In a four-stage servo gearbox this compound gear takes the drive from the second gear and passes it to the output wheel. Heights are from its own lower end.
- Turns on a fixed 3 mm hardened pin, at about 160 rpm. It stands on another gear below, and a brass bush stops it at 9.9.
- Driven by a 12-tooth pinion, module 0.6, shift +0.4, 14.4 mm away, with teeth from 4.2 to 9.6. Ratio 3:1, backlash 0.08.
- Drives a 33-tooth wheel, module 0.7, shift -0.4, 16.1 mm away, from 0.1 to 5.7. Ratio 33:13, backlash 0.06.
- Pressure angle 20°.
- The output shaft is 9 mm thick above that wheel.
- Stall torque 1.4 N m.
- It drops into mesh from above, in grease.
- 20,000 a year.

The pinion carries 1.4 N m at a pitch radius of 4.55 mm, about 300 N. Over 5.6 mm of width, with a form factor near 0.3, that is some 260 MPa at the root, so the teeth need hardened steel.

A 13-tooth pinion has to run right up to a 36-tooth wheel. A hob would need a gap there, and the height is taken up. Metal injection moulding forms both sets of teeth in one piece with no gap, and 20,000 a year pays for its mould.

The wheel is 3 mm wide and lies from 6.15 to 9.15, just above the output wheel. At 22.3 mm across it passes the 9 mm shaft with 0.4 mm to spare.

A 6 mm boss on top runs against the bush, so the wheel's face touches nothing. The bore is finished to 3.03 mm after hardening. The pinion's lower tips are bevelled, so it finds the output wheel's gaps as it drops in.

CAD program (build123d, mm):

```python
"""Third gear. Pinion, wheel and thrust boss, metal-injection moulded as one. Drawn finished, with stock at 0; the moulding needs some in the bore and on the boss for grinding."""

from math import acos, cos, pi, radians, sin, tan
from build123d import *

MESH_3 = (0.6, 12, 36, 0.08)
MESH_4 = (0.7, 13, 33, 0.06)
SHIFT, PINION_BACKLASH, PRESSURE_ANGLE = 0.4, 0.02, 20  # pinions are shifted out, wheels in; the wheels take the rest of the backlash
GEAR_3_Z, WHEEL_3_Z = (42.4, 52.05), (48.55, 51.55)
THRUST_D = 6
THRUST_DRAFT = 10
GEAR_BORE = 3.03
LEAD_IN = 0.3


def rising(z):
    """A sketch plane at height z, for what is extruded upward."""
    return Plane.XY.offset(z)


def hanging(z):
    """A sketch plane at height z, for what is extruded downward; its y runs the other way."""
    return Plane((0, 0, z), x_dir=(1, 0, 0), z_dir=(0, 0, -1))


def span(heights):
    return heights[1] - heights[0]


def pinion(mesh):
    return dict(module=mesh[0], count=mesh[1], shift=SHIFT, angle=PRESSURE_ANGLE, backlash=PINION_BACKLASH, root=0.3)


def wheel(mesh):
    return dict(module=mesh[0], count=mesh[2], shift=-SHIFT, angle=PRESSURE_ANGLE, backlash=mesh[3] - PINION_BACKLASH, root=0.3)


def tip_d(gear):
    return gear["module"] * (gear["count"] + 2 + 2 * gear["shift"])


def root_d(gear):
    return gear["module"] * (gear["count"] - 2.5 + 2 * gear["shift"])


def teeth(gear, outside=None, thinned=0.0):
    """Involute teeth with round roots, the first on +x."""
    module, count, angle = gear["module"], gear["count"], radians(gear["angle"])
    base, root, tip = module * count / 2 * cos(angle), root_d(gear) / 2, (outside or tip_d(gear)) / 2
    foot = max(base, root + gear["root"] * module)
    thickness = module * (pi / 2 + 2 * gear["shift"] * tan(angle)) - gear["backlash"] - thinned
    involute = lambda a: tan(a) - a
    half = lambda r: thickness / (module * count) + involute(angle) - involute(acos(min(base / r, 1)))
    at = lambda r, a: (r * cos(a), r * sin(a))
    radii, pitch = [foot + (tip - foot) * (k / 4) ** 1.5 for k in range(5)], 2 * pi / count
    with BuildSketch(mode=Mode.PRIVATE) as outline:
        with BuildLine():
            for middle in (k * pitch for k in range(count)):
                Spline([at(r, middle - half(r)) for r in radii])
                ThreePointArc(at(tip, middle - half(tip)), at(tip, middle), at(tip, middle + half(tip)))
                Spline([at(r, middle + half(r)) for r in reversed(radii)])
                ThreePointArc(at(foot, middle + half(foot)), at(root, middle + pitch / 2), at(foot, middle + pitch - half(foot)))
        make_face()
    return outline.sketch


def bevelled_pinion(mesh, start, end):
    """Teeth between two heights, with a lead-in at the end that slides into mesh."""
    tip, way = tip_d(pinion(mesh)) / 2, 1 if end > start else -1
    with BuildPart(mode=Mode.PRIVATE) as gear:
        extrude(rising(min(start, end)) * teeth(pinion(mesh)), abs(end - start))
        with BuildSketch(Plane.XZ):
            Polygon((tip - LEAD_IN, end), (tip + LEAD_IN, end - 2 * way * LEAD_IN), (tip + LEAD_IN, end), align=None)
        revolve(axis=Axis.Z, mode=Mode.SUBTRACT)
    return gear.part


stock = 0.0

wheel_low, wheel_top = (z - GEAR_3_Z[0] for z in WHEEL_3_Z)
with BuildPart() as gear:
    add(bevelled_pinion(MESH_4, wheel_low, 0))
    # The wheel is turned by half a pitch, so that a gap faces the second pinion's tooth
    extrude(rising(wheel_low) * Rot(0, 0, 180 / MESH_3[2]) * teeth(wheel(MESH_3)), span(WHEEL_3_Z))
    with BuildSketch(rising(wheel_top)):
        Circle(THRUST_D / 2)
    extrude(amount=span(GEAR_3_Z) + stock - wheel_top, taper=THRUST_DRAFT)
    with Locations(hanging(0)):
        CounterSinkHole(GEAR_BORE / 2 - stock, GEAR_BORE / 2 + LEAD_IN, span(GEAR_3_Z) + stock, 90)

result = gear.part
```
